Volunteers must be able to change a 17 g motor on a small gearbox without tools. Design what keeps the motor in its socket and takes the pull off its two soldered leads.

Distances in mm are from the motor's front face towards its tail, and sideways from its axis. The can is 20 across with flats 15 apart and ends at 25. A round boss, 9.8 across, stands 2 beyond that. The socket covers the first 11 and is 17.4 over its flats. On each flat it has a lug 3.4 wide and 2.1 high, with its bearing face at 4.4 and a lip 1.2 long pointing forwards, 1.2 clear of the flat.

The solder tags leave one flat at 22, 5 either side of the middle, and reach 10.2 out. Leads are 1.4 thick and end in screw terminals. On that side a battery box stands 12.3 from the axis; the chassis is 12 below it. The gearbox's bracket is on that side too, from 9.4 out, with its rear edge at 1.1. 20,000 a year.

A part that goes on by hand and keeps pulling has to stretch, so the strap is moulded in TPU. It is a U, 1.1 mm thick, that runs over the motor's tail and along both flats. A window in each leg drops over a lug, whose lip stops it lifting off.

Both legs are moulded to end 3 mm from the motor's front face, so that the one on the bracket's side can be hooked on and off flat by hand while the bracket is in place. From its fitted place at 2.6 its tip must come 1.2 mm forward for the front bar to clear the lip. That puts the tip at 1.4, and it clears the bracket by 0.3 mm. A leg that ended at 2 would come to 0.4, 0.7 mm into the bracket.

The legs are moulded 0.4 mm short. Over about 20 mm that is 2 % stretch, which holds the motor against its seat. A hole in the end lets the tail boss through, and cut-outs clear the solder tags.

A band round the can, from 15 to 17.6 mm, keeps the legs in place. It carries two keepers in line with the tags. Each grips a 1.4 mm lead in a 1.3 mm seat behind a 1.0 mm mouth, so a tug ends there and not at the solder. The keepers reach 11.8 mm from the axis and clear the battery box.

The band is a closed ring and the soldered leads pass outside it, so the strap comes out with the motor and can't leave it until the leads' far ends are free. Those sit in screw terminals, so with unbroken leads the change as a whole would take a screwdriver and miss the brief. A two-way plug in each motor's leads is therefore asked of the wiring's designer. It must fit only one way round, carry the motor's 1.5 A at stall and be at most 40 mm long and 10 thick. It sits about 50 mm of lead beyond the keepers, so that it lies above the motor, where a hand reaches it. Spare motors are kept with pinion, leads, their half of the plug and strap on, as the pinion is pressed on the shaft and comes out with the motor. With the plug fitted, a volunteer parts it, unhooks both legs and draws the motor out, all by hand. Until it is, the change still takes a screwdriver and misses the brief.

One slide with the motor's shape forms the inside.

The model, in CadQuery:

```python
"""Motor strap, as moulded.

x = 0 is the gearbox's output axis, 26 ahead of the motor's front face; the tail points to -x, the flats face z and the solder tags -z.
"""

import math

import cadquery as cq

DRAFT = 0.7  # degrees, on the can-shaped part of the inside
CASE_REAR = -26
SOCKET_END = -37
SOCKET_T = 17.4
LUG_X = -30.4
MOTOR_D = 20
MOTOR_FLATS = 15
MOTOR_L = 25
CAP_EDGE = 2.2
MOTOR_TAIL = (9.8, 2)
BRUSH_X = 5
BRUSH_Z = -22
BRUSH_OUT = 10.2
STRAP_T, STRAP_TIP, STRAP_W, STRAP_END_W, STRAP_WINDOW = 1.1, -29, 9.5, 13, (-36.5, 5)  # the tip stays behind the bracket while the front bar clears the lip
BAND_X, BAND_L, BAND_PROUD, STRAP_CORNER = -41, 2.6, 0.8, 3.4
STRAP_STRETCH = 0.4  # moulded so much short of its lugs
LEAD_D, KEEPER_W, KEEPER_SEAT, KEEPER_MOUTH = 1.4, 3.2, 1.3, 1  # a keeper grips each lead beside its solder tag
LEAD_OUT = BRUSH_OUT + LEAD_D / 2


def double_d(workplane, d, flats):
    """A circle with two flats that face y."""
    y = flats / 2
    x = math.sqrt((d / 2) ** 2 - y**2)
    return (
        workplane.moveTo(-x, -y)
        .lineTo(x, -y)
        .threePointArc((d / 2, 0), (x, y))
        .lineTo(-x, y)
        .threePointArc((-d / 2, 0), (-x, -y))
        .close()
    )


def strap_room():
    """What the strap wraps: the motor's can and, beyond it, the socket."""
    end = CASE_REAR - MOTOR_L
    length = SOCKET_END - end + 2
    spread = 2 * length * math.tan(math.radians(DRAFT))
    can = double_d(cq.Workplane("YZ", origin=(end, 0, 0)), MOTOR_D + 0.05, MOTOR_FLATS + 0.05)
    can = double_d(can.workplane(offset=length), MOTOR_D + 0.05 + spread, MOTOR_FLATS + 0.05 + spread).loft()
    can = can.faces("<X").edges().fillet(CAP_EDGE)

    flat, wide = MOTOR_FLATS / 2, SOCKET_T / 2 + 0.02
    socket = (
        cq.Workplane("XZ")
        .polyline([(BAND_X, -flat), (SOCKET_END - 0.2, -wide), (CASE_REAR + 5, -wide - 0.2), (CASE_REAR + 5, wide + 0.2), (SOCKET_END - 0.2, wide), (BAND_X, flat)])
        .close()
        .extrude(MOTOR_D / 2 + 1, both=True)
    )
    tail = cq.Workplane("YZ", origin=(end, 0, 0)).circle(MOTOR_TAIL[0] / 2 + 0.1).extrude(2 * STRAP_T, both=True)
    return can.union(socket).union(tail)


end, flat, wide = CASE_REAR - MOTOR_L - STRAP_T, MOTOR_FLATS / 2 + STRAP_T + 0.1, SOCKET_T / 2 + STRAP_T + 0.05

upper = [(STRAP_TIP, wide), (SOCKET_END - 0.5, wide), (BAND_X - 0.5, flat + 0.15), (end, flat)]
side = (
    cq.Workplane("XZ")
    .polyline([*upper, (end - 0.15, 0), *[(x, -z) for x, z in upper[::-1]]])
    .close()
    .extrude(STRAP_END_W / 2, both=True)
    .edges(cq.selectors.BoxSelector((end - 0.01, -1, -wide), (end + 0.01, 1, wide)))
    .fillet(STRAP_CORNER)
)

half = [(STRAP_TIP, STRAP_W / 2), (SOCKET_END, STRAP_W / 2), (BAND_X, STRAP_END_W / 2), (end - 1, STRAP_END_W / 2)]
plan = (
    cq.Workplane("XY")
    .polyline([*half, *[(x, -y) for x, y in half[::-1]]])
    .close()
    .extrude(SOCKET_T, both=True)
    .edges("|Z and >X")
    .fillet(1.5)
)
window = (
    cq.Workplane("XY")
    .box(LUG_X - STRAP_STRETCH - STRAP_WINDOW[0], STRAP_WINDOW[1], 2 * SOCKET_T + 2)
    .edges("|Z")
    .fillet(0.5)
    .translate(((STRAP_WINDOW[0] + LUG_X - STRAP_STRETCH) / 2, 0, 0))
)

leads = cq.Workplane("YZ", origin=(BAND_X, 0, -LEAD_OUT)).rarray(2 * BRUSH_X, 1, 2, 1)
keeper_h = LEAD_OUT + 0.9 - flat
keepers = leads.rect(KEEPER_W, keeper_h).extrude(-BAND_L).translate((0, 0, keeper_h / 2 - 0.9))
seats = leads.circle(KEEPER_SEAT / 2).extrude(-BAND_L)
mouths = leads.rect(KEEPER_MOUTH, LEAD_D).extrude(-BAND_L).translate((0, 0, -LEAD_D / 2))
band = (
    double_d(cq.Workplane("YZ", origin=(BAND_X, 0, 0)), MOTOR_D + 2 * STRAP_T + 0.3, 2 * (flat + BAND_PROUD))
    .extrude(-BAND_L)
    .union(keepers)
    .cut(seats)
    .cut(mouths)
)

tags = (
    cq.Workplane("XY", origin=(CASE_REAR + BRUSH_Z, 0, -flat))
    .rarray(1, STRAP_END_W, 1, 2)
    .box(3, STRAP_END_W - 2 * BRUSH_X + 0.8, 4)
)  # clears the solder tags

strap = side.intersect(plan.cut(window)).union(band).cut(strap_room()).cut(tags)

result = strap
```
